- Forms the inner half of a ball joint at the end of a sprung strut in a leg brace.
- Datum: the ball's centre.
- Socket: bored 6.1 mm, with a lip rolled in to 5.4 mm at 1.7 mm from the centre, toward this part's foot. The lip's outer edge is 7 mm across.
- The socket swivels freely and tilts 25° every way.
- The foot screws into a steel end, tapped M5 for 9.5 mm, whose face lies 11 mm from the centre. The narrowest such end is 8 mm round.
- It is tightened with a spanner after the socket has been closed over the ball.
- Load: 245 N along the strut at any tilt, and 1.5 times that once, as a proof.
- Greased, but open to dust and sweat.
- 8,000 a year.

The neck decides this part. It must clear the lip at 25° of tilt and still carry the load's sideways share.

A 6 mm ball fills the socket and cannot pass the 5.4 mm lip. Behind it the neck is 3 mm at its thinnest and widens to 5 mm at its root. At full tilt 245 N × sin 25° = 104 N acts 3.2 mm from the weak section: about 125 MPa in bending, plus 31 MPa direct. The proof load raises that to about 235 MPa, which quenched and tempered 42CrMo4 carries easily.

The stud is turned from 8 mm hexagon bar, so the spanner flats come with the stock. They stand 3.5 mm high and seat on the tapped face. The M5 end is 8 mm long, short of the 9.5 mm of thread, with a relief under the hexagon so that it seats fully.

Nickel plating, 5 µm, protects ball and neck from sweat.

The model, in build123d:

```python
"""Ball stud."""

import math
from build123d import *

LEAD = 0.5  # chamfer where a piece is led in
BALL_D, NECK_D, NECK_FOOT_D, NECK_R = 6, 3, 5, 1
HEX_AF, HEX_AT, HEX_H = 8, 7.5, 3.5
STUD_M = 5
STUD_L = 8
STUD_RELIEF = (1.3, 3.9)
STUD_SEAT = HEX_AT + HEX_H
UP = (Align.CENTER, Align.CENTER, Align.MIN)


def polar(r, degrees):
    return Vector(r, 0).rotate(Axis.Z, degrees)


def shank(d, z0, z1, mode=Mode.ADD):
    with Locations((0, 0, min(z0, z1))):
        Cylinder(d / 2, abs(z1 - z0), align=UP, mode=mode)


def rims(part, *circles):
    """The circular edges of the given (diameter, z)."""
    return [e for e in part.edges().filter_by(GeomType.CIRCLE) if any(abs(2 * e.radius - d) + abs(e.arc_center.Z - z) < 1e-4 for d, z in circles)]


def turns(wheels, start, end):
    """For a band round wheels: each wheel's centre and radius, the angle where the band meets it, and the angle it turns."""
    heads = [start + math.copysign(90, wheels[0][2])]
    for a, b in zip(wheels, wheels[1:]):
        heads.append(math.degrees(math.atan2(b[1] - a[1], b[0] - a[0]) - math.asin((b[2] - a[2]) / math.dist(a[:2], b[:2]))))
    heads.append(end + math.copysign(90, wheels[-1][2]))
    if not wheels[0][2]:  # straight ends
        heads[0], heads[-1] = heads[1], heads[-2]
    return [(Vector(x, y), r, a - 90, (b - a) % math.copysign(360, r)) for (x, y, r), a, b in zip(wheels, heads, heads[1:])]


def band_side(route, right):
    """The lines and arcs of a band, so far to the right of its middle."""
    edges, last = [], None
    for centre, r, meets, turn in turns(*route):
        a, b, c = (centre + polar(r + right, meets + turn * f) for f in (0, 0.5, 1))
        edges += [Edge.make_line(last, a)] if last is not None else []
        edges += [Edge.make_three_point_arc(a, b, c)] if r else []
        last = c
    return edges


STUD_ROUTE = [(0, 0, -BALL_D / 2), (NECK_D / 2 + NECK_R, -3.2, NECK_R), (NECK_FOOT_D / 2 + LEAD, LEAD - HEX_AT, LEAD)], 90, 270  # ball, neck and its root, in r and z

line = band_side(STUD_ROUTE, 0)
with BuildPart() as stud:
    with BuildSketch(Plane.XY.offset(-STUD_SEAT)):
        RegularPolygon(HEX_AF / 2, 6, major_radius=False)
    extrude(amount=HEX_H)
    with BuildSketch(Plane.XZ):
        with BuildLine():
            add(line)
            Polyline(line[-1] @ 1, (0, -HEX_AT), line[0] @ 0)
        make_face()
    revolve()
    shank(STUD_RELIEF[1], -STUD_SEAT, -STUD_SEAT - STUD_RELIEF[0])
    shank(STUD_M, -STUD_SEAT - STUD_RELIEF[0], -STUD_SEAT - STUD_L)
    chamfer(rims(stud, (STUD_M, -STUD_SEAT - STUD_L)), LEAD)

result = stud.part
```
